- Carries one jaw of a two-finger air gripper; 20,000 a year, two in each. Datum: the pivot, x towards the other finger, z towards the tip, y along the pivot.
- Jaw: 8 wide, 7 thick, flats from z 6.6 to the tip at 22.6, M3 threads at 11.6 and 18.6.
- Turns on a 2.97 hard shaft between cheeks 8.1 apart, 16 degrees outward to 9.5 inward.
- Drive 1: a 3.57 roller, 2.2 long, on a pin that moves along z at x = 8. It pulls and pushes, with up to 121 N if this finger alone is blocked. Both fingers reach their rollers through one slit 3.7 wide, its floor 4.6 below the pin's axis.
- Drive 2: a plate pushes up with 45 N on a 4.8 x 4.9 roller at x −4.4, z −2.4, on a 2 x 7.8 pin.
- When shut, that plate's top is at z −4.0; its central opening starts at x 3.85.
- The bench can't sort left from right.

One shape has to serve both sides, so the inner arm is 1.6 thick and set 0.9 off the middle. Turned half round, the second finger's arm lies beside it with 0.2 between.

Arm, fork and cross holes would take many cuts from bar. At 20,000 a year I mould the finger in 420 stainless, harden it to 48 HRC, and grind the jaw flats, sides, pivot bore and slot. The faces have half a degree of draft, and a core from below thins the root and holds grease.

The slot is 3.6 wide. At 16 degrees outward it leans, and the roller presses square to it with 121 / cos 16° = 126 N. Its prongs bend at up to 126 × 1.82 / (1.6 × 1.83² / 6) = 257 MPa, before notch and blows, hence the hard steel. Near the root the arm's underside steps up from −3.5 to −2.9; at full depth it would touch the rim of the plate's opening when shut.

The heel's fork is 5.2 wide, and its ears have a 2.1 radius, so the roller stands 0.3 proud.

The part in build123d (millimetres):

```python
"""Finger."""

import math
from build123d import *

M3 = (3, 0.5, 2.5)
LEAD_IN = 0.3
EDGE_BREAK = 0.15
PIVOT_D = 3
FINGER_W = 8
FINGER_T = 7
FINGER_L = 22.6
FINGER_EDGE_R = 0.7
TIP_R = 0.9
FINGER_DRAFT = 0.5  # to both sides of the parting line
SEAM_W = 0.1  # the parting line across the tip
SEAM_H = 0.05
SEAT_L = 16
JAW_FROM_TIP = 4
JAW_PITCH = 7
JAW_HOLES = [FINGER_L - JAW_FROM_TIP - k * JAW_PITCH for k in range(2)]  # M3 x 0.5
JAW_MOUTH = 3.5
ROOT_T = 7.5
ROOT_BOTTOM = -3
CORE_D = 2  # cores the root from below, and holds the pivot's grease
CORE_X = 0.3
CORE_TOP = 5.4
CORE_END_R = 0.7
EAR_BLEND_R = 1.5
HEEL_TOP = 2.5
HEEL_BLEND_R = 1.2
HEEL_CORNER_R = 0.9
HEEL_X = -4.4
HEEL_Z = -2.4
EAR_R = 2.1
HEEL_END = HEEL_X - EAR_R
EAR_SLOPE = 20
FORK_W = 5.2
FORK_R = 2.8
FORK_EDGE = 0.2
ARM_L = 10
ARM_TOP = 3.5
ARM_BOTTOM = -ARM_TOP  # the lower prong takes the grip and the opening blow
ARM_NECK = -2.9  # the underside by the root clears the slit's floor when open, and the rim of the plate's opening when shut
ARM_NECK_L = 5
ARM_RAMP = 30  # from the neck down to the lower prong
ARM_T = 1.6
ARM_Y = -0.9  # the two fingers' arms lie side by side in the slit
ARM_NOSE = 0.5
ARM_ROOT_R = 0.5
ARM_SLOT_W = 3.6
ARM_RELIEF_X = 7.3  # the slot's ground flanks run out in a round relief, short of the roller's track
ARM_RELIEF_D = 3.7
HEEL_PIN_D = 2  # needle roller DIN 5402
HEEL_PIN_HOLE = HEEL_PIN_D + 0.1  # the pin floats in the hard ears, shut in by the body's cheeks


def sin(degrees):
    return math.sin(math.radians(degrees))


def cos(degrees):
    return math.cos(math.radians(degrees))


def tan(degrees):
    return math.tan(math.radians(degrees))


STANDING = (Align.CENTER, Align.CENTER, Align.MIN)


def rims(part, d):
    """The round edges of that diameter, from the lowest up."""
    return part.edges().filter_by(GeomType.CIRCLE).filter_by(lambda edge: abs(edge.radius - d / 2) < 1e-4).sort_by(Axis.Z)


def inner_arm():
    """The inner arm without its slot, from inside the finger's root."""
    root_face = ROOT_T / 2 - FINGER_W / 2 * tan(FINGER_DRAFT)
    ramp_end = ARM_NECK_L + (ARM_NECK - ARM_BOTTOM) / tan(ARM_RAMP)
    with BuildPart(mode=Mode.PRIVATE) as arm:
        with BuildSketch(Plane.XY.offset(ARM_BOTTOM)) as plan:
            with Locations((root_face, ARM_Y)):
                Rectangle(ARM_L - root_face, ARM_T, align=(Align.MIN, Align.CENTER))
                Rectangle(ARM_ROOT_R, ARM_T + 3 * ARM_ROOT_R, align=(Align.MAX, Align.CENTER))
            fillet(plan.vertices().sort_by_distance((root_face, ARM_Y))[:2], ARM_ROOT_R)
        extrude(amount=ARM_TOP - ARM_BOTTOM)
        chamfer(arm.edges().filter_by(Axis.Y).group_by(Axis.X)[-1], ARM_NOSE)
        with BuildSketch(Plane.XZ) as neck:
            Polygon((0, ARM_BOTTOM), (ramp_end, ARM_BOTTOM), (ARM_NECK_L, ARM_NECK), (0, ARM_NECK), align=None)
            fillet(neck.vertices().sort_by_distance((ARM_NECK_L, ARM_NECK))[0], ARM_ROOT_R)
        extrude(amount=FINGER_W, both=True, mode=Mode.SUBTRACT)
    return arm.part


def fork_room():
    """The room for the heel roller: open outward and downward, with a broken edge round its window."""
    back, mouth = HEEL_X + FORK_R, HEEL_END + FORK_EDGE
    with BuildPart(mode=Mode.PRIVATE) as room:
        for x, flare in ((back, (mouth - back) * tan(FINGER_DRAFT)), (mouth, 0), (HEEL_END - FORK_EDGE, 2 * FORK_EDGE)):
            with BuildSketch(Plane.YZ.offset(x)), Locations((0, HEEL_Z)):
                Rectangle(FORK_W + 2 * flare, 2 * (FORK_R + flare))
        loft(ruled=True)
        fillet(room.edges().group_by(Axis.X)[-1].sort_by(Axis.Z)[-1], FORK_R)
    return room.part


def root_core(bottom=2 * ROOT_BOTTOM):
    """The round-ended, drafted hollow in the finger's root."""
    with BuildPart(mode=Mode.PRIVATE) as core:
        with Locations((CORE_X, 0, bottom)):
            Cone(CORE_D / 2 + (CORE_TOP - bottom) * tan(FINGER_DRAFT), CORE_D / 2, CORE_TOP - bottom, align=STANDING)
        fillet(rims(core, CORE_D), CORE_END_R)
    return core.part


def finger_blank(stock=0):
    """The finger without its jaw seats and threads, with so much stock on its sides, bores and slot."""
    half = FINGER_W / 2 + stock
    ear_end = (HEEL_X + EAR_R * sin(EAR_SLOPE), HEEL_Z - EAR_R * cos(EAR_SLOPE))
    ear_foot = (ear_end[0] + (ROOT_BOTTOM - ear_end[1]) / tan(EAR_SLOPE), ROOT_BOTTOM)
    with BuildPart(mode=Mode.PRIVATE) as blank:
        # Blade, root and heel, drafted from the parting line
        with BuildSketch(Plane.XZ) as outline:
            with BuildLine():
                Polyline(ear_end, ear_foot, (ROOT_T / 2, ROOT_BOTTOM), (ROOT_T / 2, FINGER_L), (-ROOT_T / 2, FINGER_L),
                         (-ROOT_T / 2, HEEL_TOP), (HEEL_END, HEEL_TOP), (HEEL_END, HEEL_Z))
                CenterArc((HEEL_X, HEEL_Z), EAR_R, 180, 90 + EAR_SLOPE)
            make_face()
            fillet(outline.vertices().group_by(Axis.Y)[-1], TIP_R)
            for corner, radius in (((-ROOT_T / 2, HEEL_TOP), HEEL_BLEND_R), ((HEEL_END, HEEL_TOP), HEEL_CORNER_R), (ear_foot, EAR_BLEND_R)):
                fillet(outline.vertices().sort_by_distance(corner)[0], radius)
        extrude(amount=half)
        draft(blank.faces().group_by(Axis.Y)[1], Plane.XZ, FINGER_DRAFT)
        fillet(blank.faces().sort_by(Axis.Y)[0].edges(), FINGER_EDGE_R + stock)
        mirror(about=Plane.XZ)

        # Parting seam across the tip
        with BuildSketch(Plane.YZ), Locations((0, FINGER_L)):
            Polygon((0, SEAM_H), (-SEAM_W, -SEAM_H), (SEAM_W, -SEAM_H), align=None)
        extrude(amount=ROOT_T / 2 - TIP_R - SEAM_H, both=True)

        # Inner arm, with its slot, the slot's relief and its lead-in
        add(inner_arm())
        with BuildSketch(Plane.XZ):
            with Locations((ARM_RELIEF_X, 0)):
                Circle(ARM_RELIEF_D / 2)
                Rectangle(ARM_L, ARM_SLOT_W - 2 * stock, align=(Align.MIN, Align.CENTER))
            with Locations((ARM_L, 0)):
                RegularPolygon(ARM_SLOT_W / 2 + LEAD_IN, 4)
        extrude(amount=half, both=True, mode=Mode.SUBTRACT)

        # Fork, grease pocket, heel pin holes and pivot
        add([fork_room(), root_core()], mode=Mode.SUBTRACT)
        with Locations([Plane((HEEL_X, side * half, HEEL_Z), z_dir=(0, side, 0)) for side in (-1, 1)]):
            CounterSinkHole(HEEL_PIN_HOLE / 2, HEEL_PIN_HOLE / 2 + EDGE_BREAK + stock, half, counter_sink_angle=90)
        with Locations([Plane((0, side * half, 0), z_dir=(0, side, 0)) for side in (-1, 1)]):
            CounterSinkHole(PIVOT_D / 2 - stock, PIVOT_D / 2 + LEAD_IN + stock, half, counter_sink_angle=90)
    return blank.part


with BuildPart() as finger:
    add(finger_blank())
    with Locations((0, 0, FINGER_L - SEAT_L)), PolarLocations(FINGER_T / 2, 2):
        Box(FINGER_T, 2 * FINGER_W, FINGER_L, align=(Align.MIN, Align.CENTER, Align.MIN), mode=Mode.SUBTRACT)
    with Locations([Plane((side * FINGER_T / 2, 0, z), z_dir=(side, 0, 0)) for side in (-1, 1) for z in JAW_HOLES]):
        CounterSinkHole(M3[0] / 2, JAW_MOUTH / 2, FINGER_T / 2, counter_sink_angle=90)

result = finger.part
```
